Please design the cover that closes the connector box on a robot's cast base and carries its plugs. 300 a year.

Datum is the middle of the opening, x across and y up. The box face is 200 × 175 mm, the opening 164 × 139 mm. M5 threads sit at x ±91, y 0 and ±68, and at x ±30, y ±78.5. A flat gasket lies between.

It carries:
- two heavy connectors, each with a 34 × 80 mm body that passes through, a 43 × 113 mm flange and four M4 screws on 32 × 103 mm;
- behind it, a 56 × 92 mm battery board on four pressed-in standoffs, 4.2 mm across, on 46 × 82 mm;
- an M12 air gland;
- an M4 earth screw.

Mechanics pull the cover off with everything attached. Hands and hanging cables are its only load. There is oil mist and dust about.

Everything sits on one flat plate, so this is a laser-cut blank of S235, 194 × 171 mm, just inside the box's edge. It is 4 mm thick because the M4 screws thread straight into it: at 0.7 mm pitch that gives over five turns, and these screws need no nuts.

The connectors stand upright at x ±58 in 35 × 82 mm cut-outs. Their flanges then end at 79.5 mm, inside the opening, and 81 mm stays free between the cut-outs for the 56 mm board. The air gland goes below the board at y -57, in a 12.5 mm hole, and the earth thread above it at y 60.

Ten 5.5 mm holes match the box and press the gasket evenly. The corners are rounded to 8 mm.

The model, in build123d:

```python
"""Connector lid."""

import math
from typing import NamedTuple
from build123d import *

def level(z, x=0, y=0, up=1):
    """A face at height z that looks up (1) or down (-1)."""
    return Plane((x, y, z), x_dir=(1, 0, 0), z_dir=(0, 0, up))


def inner(y, x=0, z=0):
    """A face that looks toward +y; its sketch axes are x and -z."""
    return Plane((x, y, z), x_dir=(1, 0, 0), z_dir=(0, 1, 0))


def across(x, y=0, z=0, way=1):
    """A face that looks toward +x (1) or -x (-1); its second sketch axis is z."""
    return Plane((x, y, z), x_dir=(0, way, 0), z_dir=(way, 0, 0))


def corners(wide, high):
    return [(a * wide / 2, b * high / 2) for a, b in ((1, 1), (-1, 1), (-1, -1), (1, -1))]


PITCH = {3: 0.5, 4: 0.7, 5: 0.8, 6: 1, 8: 1.25, 10: 1.5, 12: 1.75, 14: 1.5, 16: 2, 20: 1.5, 30: 1.5}
CLEAR = {3: 3.4, 4: 4.5, 5: 5.5, 6: 6.6, 8: 9, 10: 11, 12: 13.5, 16: 18}
TAP_DRILL = {3: 2.5, 4: 3.3, 5: 4.2, 6: 5, 8: 6.8, 10: 8.5, 12: 10.2, 14: 12.5, 16: 14}
DRILL_POINT = 140


class Holes(NamedTuple):
    """Like holes whose mouths lie in a face: drilled, reamed or tapped (d is then the thread)."""
    face: Plane
    points: list
    d: float
    depth: float
    kind: str = "drill"
    blind: bool = False
    spot: tuple = None      # diameter and height of a counterbore or spot face above the mouths
    point: float = DRILL_POINT

    @property
    def drilled(self):
        """Depth of the drill's full diameter."""
        spare = {"tap": 3 * PITCH.get(self.d, 0), "ream": 0.52, "drill": 0}[self.kind]
        return self.depth + spare * self.blind

    def places(self, lift=0):
        return [self.face.location * Pos(x, y, lift) for x, y in self.points]

    def passing(self, face, depth, spot=None):
        """The clearance holes for these threads, in the piece that is screwed on."""
        return Holes(face, self.points, CLEAR[self.d], depth, spot=spot)

    def threads(self):
        return [{"male": False, "d": self.d, "pitch": PITCH[self.d], "from": list(a.position), "to": list(b.position)}
                for a, b in zip(self.places(), self.places(-self.depth))]


def tapped(face, points, d, depth, blind=True):
    return Holes(face, points, d, depth, "tap", blind)


class Seat(NamedTuple):
    """A stepped bore under a face. Steps: diameter, depth, and the lead-in at its mouth (0 where nothing fits)."""
    face: Plane
    steps: list


BASE_PARTING = 10
BOX_X = -278
BOX_W = 200
BOX_Z = (BASE_PARTING, 185)
BOX_R = 10
BOX_MIDDLE = sum(BOX_Z) / 2
HATCH_W = 70
HATCH_Z = (123, 211)
HATCH_RIM = 15
HATCH_LAP = 5
HATCH_Y = 165.5
HATCH_H = HATCH_Z[1] - HATCH_Z[0]
HATCH_FACE = inner(HATCH_Y, 0, sum(HATCH_Z) / 2)
HATCH_THREADS = tapped(HATCH_FACE, corners(HATCH_W + HATCH_RIM, HATCH_H + 2 * HATCH_LAP - HATCH_RIM), 5, 8.5)
LID_THREADS = tapped(across(BOX_X, 0, BOX_MIDDLE, -1), [(y, z) for y in (-91, 91) for z in (-68, 0, 68)] + corners(60, 157), 5, 10)
LID_T = 4
LID_W, LID_H = BOX_W - 6, BOX_Z[1] - BOX_Z[0] - 4
LID_HOLES, HATCH_HOLES = (threads.passing(level(LID_T), LID_T) for threads in (LID_THREADS, HATCH_THREADS))
SOCKET_X, SOCKET_CUT, SOCKET_BOLTS = 58, (35, 82), corners(32, 103)   # heavy connector, size 16B
SOCKET_THREADS = tapped(level(LID_T), [(s * SOCKET_X + x, y) for s in (-1, 1) for x, y in SOCKET_BOLTS], 4, LID_T, blind=False)
BOARD_T = 1.6
BOARD_HOLES = Holes(level(BOARD_T), corners(46, 82), 3.2, BOARD_T)
STANDOFF_HOLES = Holes(level(LID_T), BOARD_HOLES.points, 4.2, LID_T)
AIR_INLET, EARTH_THREAD = (0, -57), tapped(level(LID_T), [(0, 60)], 4, LID_T, blind=False)


def turned(profile, face=Plane.XY):
    """A solid of revolution about the face's normal, from (radius, height) corners."""
    with BuildPart() as solid:
        with BuildSketch(Plane.XZ):
            with BuildLine():
                Polyline(*[p for p, q in zip(profile, profile[1:] + profile[:1]) if math.dist(p, q) > 1e-6], close=True)
            make_face()
        revolve(axis=Axis.Z)
    return face.location * solid.part


def hole_cutters(holes):
    r = holes.d / 2
    core = TAP_DRILL[holes.d] / 2 if holes.kind == "tap" else r - 0.1 * (holes.kind == "ream")
    mouth = [(0, holes.spot[1] + 2), (holes.spot[0] / 2, holes.spot[1] + 2), (holes.spot[0] / 2, 0), (r, 0)] if holes.spot else [(0, 0.5), (r, 0.5)]
    if not holes.blind:
        end = [(r, -holes.depth - 1), (0, -holes.depth - 1)]
    else:
        end = [(r, -holes.depth)] + [(core, -holes.depth), (core, -holes.drilled)] * (core < r)
        end.append((0, -holes.drilled - core / math.tan(math.radians(holes.point / 2))))
    cutter = turned(mouth + end)
    return [place * cutter for place in holes.places()]


def seat_cutter(seat):
    profile, top = [(0, 0)], 0
    for d, depth, lead in seat.steps:
        profile += [(d / 2 + lead, -top), (d / 2, -top - lead)] if lead else [(d / 2, -top)]
        profile.append((d / 2, -depth))
        top = depth
    return turned(profile + [(0, -top)], seat.face)


def machine(*features):
    """Cuts seats and holes from the piece in hand."""
    seats = [seat_cutter(feature) for feature in features if isinstance(feature, Seat)]
    holes = [cutter for feature in features if isinstance(feature, Holes) for cutter in hole_cutters(feature)]
    add(seats + holes, mode=Mode.SUBTRACT)


with BuildPart() as lid:
    with BuildSketch():
        RectangleRounded(LID_W, LID_H, BOX_R - 2)
        with Locations((-SOCKET_X, 0), (SOCKET_X, 0)):
            RectangleRounded(*SOCKET_CUT, 2, mode=Mode.SUBTRACT)
        with Locations(AIR_INLET):
            Circle(6.25, mode=Mode.SUBTRACT)
    extrude(amount=LID_T)
    machine(LID_HOLES, SOCKET_THREADS, STANDOFF_HOLES, EARTH_THREAD)

result = lid.part
```
